The receiver of a toy quadcopter needs an aerial for 2.4 GHz that reaches a handset 30 m away. It is soldered into a 0.8 mm hole near the front of a circuit board 0.8 mm thick, and everything is measured from that hole at the board's underside. Above the board is a plastic canopy, whose inner face is about 5 mm up over the hole and about 7 mm up at a point 27 mm toward the tail. The rotors shake the body, and the aerial must not rattle or tire at its joint. Production is 200,000 a year.

A quarter wave at 2.4 GHz is 31 mm, far more than the height under the canopy, so the wire rises from the board and then turns toward the tail.

It is 0.6 mm phosphor bronze, springy enough to keep its shape and tinned for soldering. It starts 0.6 mm below the board, which leaves an end for the joint, and has a single bend of 1.5 mm radius. The long leg climbs at 8 degrees, so its free tip stands 0.9 mm higher than the canopy's inner face about 27 mm back, and springs against the plastic with about 0.07 N. At 6.1 degrees it would only touch there, with nothing to press it, and a bend one degree too tight would leave it 0.5 mm short and free to rattle. At 8 degrees the same error still leaves 0.4 mm of spring. The program draws the wire free, as it is bent. Held at both ends, the wire doesn't swing on its solder joint.

The part in build123d (millimetres):

```python
"""Aerial. A quarter wave at 2.4 GHz; it starts at its soldered end.

That end is the origin, 0.6 below the board's underside; x runs toward the tail.
BOARD_Z (the board's underside) and AERIAL_Z are heights in the aircraft.
"""

import math
from build123d import *

BOARD_Z = 22.8
AERIAL_D = 0.6
AERIAL_Z = 26.8
AERIAL_BEND_R = 1.5
AERIAL_RUN = 27
AERIAL_TAIL = 0.6
AERIAL_SLOPE = 8  # degrees, drawn free: the canopy presses its tip down by 0.9, so that the rotors don't shake it

rise, slope = AERIAL_Z - BOARD_Z + AERIAL_TAIL, math.radians(AERIAL_SLOPE)
with BuildPart() as aerial:
    with BuildLine(Plane.XZ):
        FilletPolyline((0, 0), (0, rise), (AERIAL_RUN * math.cos(slope), rise + AERIAL_RUN * math.sin(slope)), radius=AERIAL_BEND_R)
    with BuildSketch():
        Circle(AERIAL_D / 2)
    sweep()

result = aerial.part
```
